Four dry-wipe markers have to travel with a rolling whiteboard and stay within reach of the writer. Design what holds them.

Each marker has a barrel 17 mm in diameter and 93 mm long, a cap 19 mm in diameter and 33 mm long at one end, and a 7 mm plug at the other. Some batches measure only 16.5 mm. The markers lie level, one above the other.

The holder sits on the upright steel face on four strips of self-adhesive magnetic tape, 70 x 19 x 1.5 mm, one behind each marker, so users can move it. The tape holds 0.7 N/cm². Taking a marker out with one hand must not pull the holder off, and door sills must not shake a marker loose. 1,500 a year, white.

Springy clips and a thin shell in one piece mean an injection moulding, in white ABS. Four troughs, 17.4 mm wide, lie at 28 mm pitch, which leaves 9 mm between the caps for fingers. The holder is 74 mm long, so it grips the barrel and leaves the cap free.

In each trough three clips spring over the barrel, two on one side and a wider one opposite. Their lips close the mouth to 15.5 mm above the barrel's centre, so a 16.5 mm marker can't drop out of the mouth either. On a bare floor, though, its barrel would clear the lips by 0.17 mm a side, so nothing would grip it, and door sills could work it out endways, towards its cap. So each trough has a rib 1 mm high on its floor at both ends, clear of the clips. The ribs lift the barrel, so that the lips press a 16.5 mm one by 0.19 mm a side and a 17 mm one by 0.5 mm. A 17 mm barrel bends each clip by 0.75 mm, and 2 mm of space behind the clips lets them move.

The tape holds 4 x 13.3 cm² x 0.7 = 37 N. I estimate that a marker lets go at about 8 N, still to be tested, so the holder should stay on the board.

The walls are 1.2 mm. Windows in the floor under the clips let the mould form the lips from behind, so it needs no side cores.

CAD program (CadQuery, mm):

```python
"""Marker holder. A thin corrugated shell. In each trough three clips spring over the barrel.

Drawn lying on its back: X runs along the markers, Y up the board and Z out from it.
"""

from math import radians, tan
import cadquery as cq

MARKER_PITCH = 28
HOLDER_L = 74
HOLDER_W = 114
HOLDER_H, HOLDER_WALL, TROUGH_W = 17, 1.2, 17.4
CLIP_W, CLIP_X, CLIP_MOUTH, CLIP_LIP_Z, CLIP_ROOM = 10, 25, 15.5, 12.7, 2  # the lips stand past the barrel's centre and press a 17 mm one 0.5
RIB_H, RIB_T, RIB_W, RIB_X = 1, 1, 10, 35  # the ribs lift the barrel, so that the lips press a 16.5 mm one too
TROUGH_Y = [(1.5 - k) * MARKER_PITCH for k in range(4)]
CLIPS = [
    (cq.Location((x, y, 0), (0, 0, 1), a), w)
    for y in TROUGH_Y
    for x, a, w in ((-CLIP_X, 0, CLIP_W), (CLIP_X, 0, CLIP_W), (0, 180, 2 * CLIP_W))
]


def holder_troughs(grow):
    half = TROUGH_W / 2 + grow
    high = half + (HOLDER_H + 2) * tan(radians(1))
    bottom = HOLDER_WALL - grow
    top = bottom + HOLDER_H + 2
    section = cq.Workplane("YZ", origin=(-HOLDER_L, 0, 0))
    for y in TROUGH_Y:
        section = section.polyline([(y - half, bottom), (y + half, bottom), (y + high, top), (y - high, top)]).close()
    return section.extrude(2 * HOLDER_L).edges("|X").edges("<Z").fillet(1.5 + grow)


def holder_pockets(grow):
    """The room that each clip springs back into."""
    depth = TROUGH_W / 2 + HOLDER_WALL + CLIP_ROOM + grow
    pockets = []
    for at, width in CLIPS:
        pocket = (
            cq.Workplane("XY", origin=(0, depth / 2, HOLDER_WALL - grow))
            .sketch()
            .rect(width + 2 * (CLIP_ROOM + grow), depth)
            .vertices()
            .fillet(0.6 + grow)
            .finalize()
            .extrude(HOLDER_H + 2, taper=-1)
        )
        pockets.append(pocket.val().moved(at))
    return cq.Workplane(obj=cq.Compound.makeCompound(pockets))


def holder_clips(finger):
    """The windows in the floor through which the lips are formed and, with finger, the clips that stand over them."""
    wall, lip = TROUGH_W / 2, CLIP_MOUTH / 2
    if finger:
        side = [(wall + HOLDER_WALL + 0.2, 0), (wall + HOLDER_WALL - 0.1, HOLDER_H), (wall, HOLDER_H), (lip, CLIP_LIP_Z + 1)]
    else:
        side = [(wall + 0.2, 0), (wall, CLIP_LIP_Z)]
    clips = []
    for at, width in CLIPS:
        clip = (
            cq.Workplane("YZ", origin=(-width, 0, 0))
            .polyline([(lip - 2, 0), *side, (lip, CLIP_LIP_Z)])
            .close()
            .extrude(2 * width)
            .intersect(cq.Workplane("XY").rect(width, 2 * TROUGH_W).extrude(HOLDER_H, taper=1))
        )
        clips.append(clip.val().moved(at))
    return cq.Workplane(obj=cq.Compound.makeCompound(clips))


def holder_outside():
    """The holder's block, with its four troughs and their clips."""
    return (
        cq.Workplane("XY")
        .rect(HOLDER_L, HOLDER_W)
        .extrude(HOLDER_H, taper=3)
        .cut(holder_troughs(0))
        .edges("|X")
        .edges(">Z")
        .edges("not(<Y or >Y)")
        .fillet(HOLDER_WALL + 0.6)
        .cut(holder_pockets(0))
        .union(holder_clips(True))
    )


def holder_ribs():
    """A rib on the floor at both ends of each trough, rooted in half the floor's thickness."""
    return (
        cq.Workplane("XY", origin=(0, 0, HOLDER_WALL / 2))
        .pushPoints([(x, y) for x in (-RIB_X, RIB_X) for y in TROUGH_Y])
        .rect(RIB_T, RIB_W)
        .extrude(HOLDER_WALL / 2 + RIB_H, taper=1)
    )


plate_z = HOLDER_H - HOLDER_WALL
plate = cq.Workplane("XY", origin=(0, 0, plate_z)).box(2 * HOLDER_L, HOLDER_W, HOLDER_WALL, centered=(True, True, False))

holder = (
    holder_troughs(HOLDER_WALL)
    .union(plate)
    .edges("|X")
    .edges(cq.selectors.BoxSelector((-1, 1 - HOLDER_W / 2, plate_z - 0.01), (1, HOLDER_W / 2 - 1, plate_z + 0.01)))
    .fillet(0.6)
    .union(holder_pockets(HOLDER_WALL))
    .intersect(holder_outside())
    .cut(holder_clips(False))
    .union(holder_ribs())
)

result = holder
```
